A pool cleaner's ballast, a plated steel bar 24 mm in diameter and 42 mm long, lies across the head and must be kept dry and quiet, as rust would stain the pool. This piece encloses one half of it in a bracket's pocket, a lopsided oval of about 52 x 31 mm, whose outer face stands 24 mm from the middle plane at the pocket's centre and leans by 0.15 mm a mm in height and 0.075 mm a mm in length; its counterpart comes from the other side, meets it on the middle plane and has a tongue there, 2 mm deep and 1.1 mm inside its outer face. The head jerks several times a second, 3 m of chlorinated water press with 0.3 bar, and 50,000 are needed a year.

The case is a cup with a flat end, injection moulded in ABS and closed with solvent on the middle plane. A rebate 2.3 mm deep in its rim takes the counterpart's tongue.

Its waist has 0.2 mm of play in the pocket. The end plate follows the bracket's leaning face at a distance of 0.3 mm and overlaps the opening by about 1.1 mm, so the piece can't pass through, and the seam closes before the plate touches.

Crossed ribs inside cradle the bar's end with 0.25 to 0.35 mm of play round it, and stop it lengthwise with 0.3 mm in this half. The bar so has little room to hammer at each jerk. The ribs also back the end wall, 2.2 mm thick. Over a free span of 30 mm it would see only about 0.5 x 0.03 x 30² / 2.2² = 3 MPa at 3 m.

CAD program (build123d, mm):

```python
"""Weight case left. The middle plane is y = 0, and this half lies at negative y.

The pocket's centre is at x = 96, z = 90; x runs along its length and z up its height.
"""

import math
from build123d import *

DRAFT = 0.015  # mm a mm on walls along a mould's pull
PLAY = 0.3  # between mouldings that slide into each other
END_PLAY = 0.6  # at the end of a stack of mouldings
RIB = 1.8
SHOULDER = 1.2
BRACKET_FACE = Plane(origin=(96, 24, 90), z_dir=(0.075, 1, 0.15))
BRACKET_HALF = 32
WEIGHT = [(124, 87.5), (108, 76), (94, 73.5), (80, 79), (71.3, 85), (70.5, 92.5), (81, 99.8), (95, 106), (110, 106), (124, 99)]
SHELL, SEAT_PLAY, TONGUE, TONGUE_PLAY, REBATE_WALL = 2.2, 0.2, 2, 0.15, 0.95
SHOULDER_PLAY = 0.3  # a side, so that the halves always close on their seam and not on the bracket
CAP_FACE, CAP_THICK, CRADLE_Y = BRACKET_FACE.offset(SHOULDER_PLAY), 1.5, 12
BALLAST_D, BALLAST_LENGTH, BALLAST_AT = 24, 42, (98.5, 0, 90)
BOTTOM = (Align.CENTER, Align.CENTER, Align.MIN)


def side(y):
    """The plane of a side view at y."""
    return Plane.XZ.offset(-y)


def figure(*runs, on=Plane.XZ):
    """A closed sketch: a point is a corner, and a list of points a smooth curve through them."""
    runs = [run if isinstance(run, list) else [run] for run in runs]
    with BuildSketch(on) as drawn:
        with BuildLine():
            for run, following in zip(runs, runs[1:] + runs[:1]):
                if len(run) > 1:
                    Spline(run)
                Line(run[-1], following[0])
        make_face()
    return drawn.sketch


def shifted(points, by, closed=False):
    """The points of a curve, moved to its right."""
    curve = Edge.make_spline([Vector(p) for p in points], periodic=closed)
    count = 2 * len(points)
    spots = [k / (count - (not closed)) for k in range(count)]
    places = [(curve.position_at(t), curve.tangent_at(t)) for t in spots]
    return [(p.X + by * way.Y, p.Y - by * way.X) for p, way in places]


def oval(points, by, y, size=1.0):
    """A smooth closed side view at y, grown all round by so much, and scaled about its middle."""
    turn = sum(a[0] * b[1] - a[1] * b[0] for a, b in zip(points, points[1:] + points[:1]))
    middle = sum((Vector(p) for p in points), Vector()) / len(points)
    curve = Edge.make_spline([Vector(p) for p in points], periodic=True)
    count, normal = 4 * len(points), Vector(0, 0, math.copysign(1, turn))
    spots = [curve.position_at(k / count) + curve.tangent_at(k / count).cross(normal) * by for k in range(count)]
    line = Edge.make_spline([middle + (p - middle) * size for p in spots], periodic=True, parameters=list(range(len(spots) + 1)))
    return side(y) * Face(Wire([line]))


def strip(path, thick, y):
    """A band along a path of the side view, at y."""
    if len(path) > 2:
        return figure(shifted(path, thick / 2), shifted(path, -thick / 2)[::-1], on=side(y))
    a, b = (Vector(p) for p in path)
    half = (b - a).normalized().cross(Vector(0, 0, thick / 2))
    return figure(*((p.X, p.Y) for p in (a + half, b + half, b - half, a - half)), on=side(y))


def opposite(face):
    """The plane that mirrors this one in the middle plane."""
    return Plane(origin=(face.origin.X, -face.origin.Y, face.origin.Z), z_dir=(face.z_dir.X, -face.z_dir.Y, face.z_dir.Z))


def tongue(outline, way):
    """Sections of the tapered lip on a right half (way 1), or of the wider and deeper rebate in a left one, that locates the two for welding."""
    face = -SHOULDER - SEAT_PLAY - REBATE_WALL - (way > 0) * TONGUE_PLAY
    return [oval(outline, face, 0.5), oval(outline, face - 0.06, -TONGUE - (way < 0) * PLAY)]


way = -1

waist = -SHOULDER - SEAT_PLAY
face = CAP_FACE if way > 0 else opposite(CAP_FACE)
# Crossed ribs cradle the ballast's end
x, _, z = BALLAST_AT
with BuildPart() as cradle:
    for path in ([(x - 2 * BALLAST_D, z), (x + 2 * BALLAST_D, z)], [(x, z - BALLAST_D), (x, z + BALLAST_D)]):
        loft([strip(path, RIB - 0.7, way * CRADLE_Y), strip(path, RIB - 0.2, way * BRACKET_HALF)], ruled=True)
    with Locations(Plane(origin=BALLAST_AT, z_dir=(0, way, 0))):
        Cone(BALLAST_D / 2 + PLAY + 0.2, BALLAST_D / 2 + PLAY - 0.05, (BALLAST_LENGTH + END_PLAY) / 2, align=BOTTOM, mode=Mode.SUBTRACT)
with BuildPart() as hollow:
    loft([oval(WEIGHT, waist - SHELL + 0.1, -way * (TONGUE + 1)), oval(WEIGHT, waist - SHELL - 0.25, way * BRACKET_HALF)], ruled=True)
    split(bisect_by=face.offset(CAP_THICK - SHELL), keep=Keep.BOTTOM)
    add(cradle.part, mode=Mode.SUBTRACT)
with BuildPart() as cap:
    extrude(oval(WEIGHT, 0.3, 0), amount=BRACKET_HALF, dir=(0, way, 0))
    split(bisect_by=face, keep=Keep.TOP)
    split(bisect_by=face.offset(CAP_THICK), keep=Keep.BOTTOM)
with BuildPart() as case:
    loft([oval(WEIGHT, waist, 0), oval(WEIGHT, waist + DRAFT * BRACKET_HALF, way * BRACKET_HALF)], ruled=True)
    split(bisect_by=face.offset(CAP_THICK / 2), keep=Keep.BOTTOM)
    add(cap.part)
    loft(tongue(WEIGHT, way), ruled=True, mode=Mode.ADD if way > 0 else Mode.SUBTRACT)
    add(hollow.part, mode=Mode.SUBTRACT)

result = case.part
```
